Each serving robot has two small cameras that watch the floor for steps, and every one hangs at the front edge of a 2.66 mm steel deck, looking forward and 25 degrees down; that makes 6,000 brackets a year. With the datum on the deck's top, midway between two M4 threads 18 mm apart, the deck's edge lies 10 mm forward, and the centre of the camera's back 21.1 mm forward and 6.6 mm down. The camera is 60 by 16 by 12 mm and weighs 22 g, its two M3 threads are 44 mm apart and 2 mm below the centre of its back, and a lidar sweeps underneath, so nothing may reach more than 20 mm below the deck's top.

The camera must hang beside the deck's edge but be fitted from above, so the bracket lies on the deck, reaches past the edge and folds down. Because the camera looks downward, the leg slopes back toward the deck, at 65 degrees to the foot.

I cut it from 1.52 mm DC01, bend it once and zinc it. The foot and fold are a neck 32 mm wide, enough for two M4 screws 18 mm apart. Only at the camera does it widen, to a crosspiece 56 by 10 mm that carries the screws 44 mm apart and stays behind the 60 mm housing. The narrow neck also keeps the bend short.

The leg's lowest edge is about 13 mm below the deck's top, so the lidar's view stays free. A 22 g camera loads the fold with less than 1 N even at 3 g, so position decides the shape and strength does not. It is symmetric and fits either side.

CAD program (CadQuery, mm):

```python
"""Floor camera bracket. Hangs a camera past the deck's front edge, looking forward and 25 degrees down.

Forward is -y and up is +z. The datum, on the deck's top midway between the M4 threads, lies at x 0, y -226, z 184.66."""

import math
import cadquery as cq

GA16 = 1.52
GA12 = 2.66
CLEAR = {3: 3.4, 4: 4.5, 5: 5.5, 6: 6.6, 8: 9}
DECK_Z = 182
DECK_TOP = DECK_Z + GA12
FLOOR_EYE, FLOOR_EYE_AT, FLOOR_EYE_TILT = (60, 16, 12), (72, -258, 173), 25  # floor cameras; they hang 5 over the lidar's plane
FLOOR_EYE_SCREWS, FLOOR_EYE_FEET, FLOOR_EYE_NECK = [(-22, -2), (22, -2)], [(-9, -226), (9, -226)], 32
FLOOR_CAMERA = cq.Plane(
    cq.Location((0, *FLOOR_EYE_AT[1:]), (1, 0, 0), 90 + FLOOR_EYE_TILT) * cq.Location((0, 0, -FLOOR_EYE[2]))
)  # its back, in its bracket's axes


def tan(degrees):
    return math.tan(math.radians(degrees))


_, y, z = FLOOR_CAMERA.toWorldCoords((0, -7, -GA16)).toTuple()
_, front_y, front_z = FLOOR_CAMERA.toWorldCoords((0, -7, 0)).toTuple()
half, neck = FLOOR_EYE[0] / 2 - 2, FLOOR_EYE_NECK / 2
back = FLOOR_EYE_FEET[0][1] + 7
top = DECK_TOP + GA16
inside = (y - (DECK_TOP - z) * tan(FLOOR_EYE_TILT), DECK_TOP)
outside = (front_y - (top - front_z) * tan(FLOOR_EYE_TILT), top)

# bent sheet; inside radius one thickness
strip = (
    cq.Workplane("YZ")
    .polyline([(y, z), inside, (back, DECK_TOP), (back, top), outside, (front_y, front_z)])
    .close()
    .extrude(neck, both=True)
    .edges("|X").edges(cq.selectors.NearestToPointSelector((0, *inside))).fillet(GA16)
    .edges("|X").edges(cq.selectors.NearestToPointSelector((0, *outside))).fillet(2 * GA16)
)

face = (
    cq.Sketch()
    .push([(0, FLOOR_EYE_SCREWS[0][1])])
    .rect(2 * half, 10)
    .reset()
    .vertices()
    .fillet(2)
    .reset()
    .push(FLOOR_EYE_SCREWS)
    .circle(CLEAR[3] / 2, mode="s")
    .reset()
)
plate = cq.Workplane(FLOOR_CAMERA).placeSketch(face).extrude(-GA16)

feet = (
    cq.Workplane("XY", origin=(0, 0, DECK_TOP))
    .pushPoints(FLOOR_EYE_FEET)
    .circle(CLEAR[4] / 2)
    .extrude(3, both=True)
)

result = strip.union(plate).cut(feet)
```
